- Upper equipment deck of a drone. Datum: the hub's axis, x forward, mm.
- It stands on 50 mm posts with M3 threads at (±47, ±90), and on three more under a camera mast: (59.5, 0), (76.8, ±10).
- On top, with M3 or 2.9 screws: computer at x ±43, y -1 and 57; camera bridge at x -18.5 and 46.5, y -71 and -53; camera ramp at (-49, -64), (-49, -48); key switch at (-29, -87), (-17, -87).
- Load: computer 175 g, two cameras of 24 g, and a 50 g mast with its head. Rotors shake it at 50 to 52 Hz.
- Propellers sweep circles of 280 radius about (±330, ±330), just below deck height.
- The computer needs air. Greenhouse humidity. 5 a year.

The load is under half a kilogram, so the deck is there to hold cameras steady and accept many screws. A flat sheet of 7075, 1.52 mm thick, laser-cut and anodised, does this without any forming.

It measures 150 x 196 mm and runs from x = -58 to 92, further forward than back, because the mast stands at x = 71. The rounded front corners stay 55 mm outside the propellers' circles.

The mast would rock a thin sheet at 50 Hz, so its three screws go through the deck straight into their own posts. The sheet is only clamped there and need not resist the mast by bending.

Five windows take out more than a quarter of the area. The largest, 64 x 44 mm, lies under the computer and lets air reach its underside. All screw holes are 3.4 mm, which suits M3 and 2.9 mm screws alike.

CAD program (build123d, mm):

```python
"""Deck."""

import math
from build123d import *

PLATE_T = 2.5
SHEET_T = 1.52
M3_CLEAR = 3.4
WINDOW_R = 8
DECK_X, DECK_HALF = (-58, 92), 98
DECK_SPOTS = [(x, y) for x in (-47, 47) for y in (-90, 90)]
DECK_WINDOWS = [(-4, 28, 64, 44), (0, -28, 72, 18), (0, 79, 72, 22), (70, 57, 26, 52), (72, -58, 22, 52)]
COMPUTER_Y = 28
COMPUTER_HOLES = [(x, y) for x in (-43, 43) for y in (-29, 29)]
BRIDGE_AT = (14, -62)
BRIDGE_SCREWS = [(x, y) for x in (-32.5, 32.5) for y in (-9, 9)]
RAMP_AT = (-36, -56)
RAMP_SCREWS = [(-13, -8), (-13, 8)]
SWITCH_AT = (-23, -87)
WEDGE_SCREWS = [(-6, 0), (6, 0)]
MAST_X = 71
FOOT_BOLT = 11.5
UP = (Align.CENTER, Align.CENTER, Align.MIN)
CUT = Mode.SUBTRACT


def pegs(d, spots, z0, z1, mode=Mode.ADD):
    with Locations(*[(x, y, z0) for x, y in spots]):
        Cylinder(d / 2, z1 - z0, align=UP, mode=mode)


def holes(d, spots, z0=0, z1=PLATE_T):
    pegs(d, spots, z0, z1, CUT)


def windows(openings):
    for x, y, length, width in openings:
        with Locations((x, y)):
            RectangleRounded(length, width, min(WINDOW_R, length / 2 - 1, width / 2 - 1), mode=CUT)


def shifted(spots, x, y):
    return [(a + x, b + y) for a, b in spots]


FOOT_BOLTS = [(FOOT_BOLT * math.cos(a), FOOT_BOLT * math.sin(a)) for a in map(math.radians, (60, 180, 300))]
MAST_SPOTS = shifted(FOOT_BOLTS, MAST_X, 0)  # the mast's foot is screwed through the deck into three posts of its own

with BuildPart() as deck:
    with BuildSketch():
        with Locations((sum(DECK_X) / 2, 0)):
            RectangleRounded(DECK_X[1] - DECK_X[0], 2 * DECK_HALF, WINDOW_R)
        windows(DECK_WINDOWS)
    extrude(amount=SHEET_T)
    holes(M3_CLEAR, DECK_SPOTS + shifted(COMPUTER_HOLES, 0, COMPUTER_Y) + shifted(BRIDGE_SCREWS, *BRIDGE_AT) + shifted(RAMP_SCREWS, *RAMP_AT) + MAST_SPOTS)
    holes(M3_CLEAR, shifted(WEDGE_SCREWS, *SWITCH_AT))

result = deck.part
```
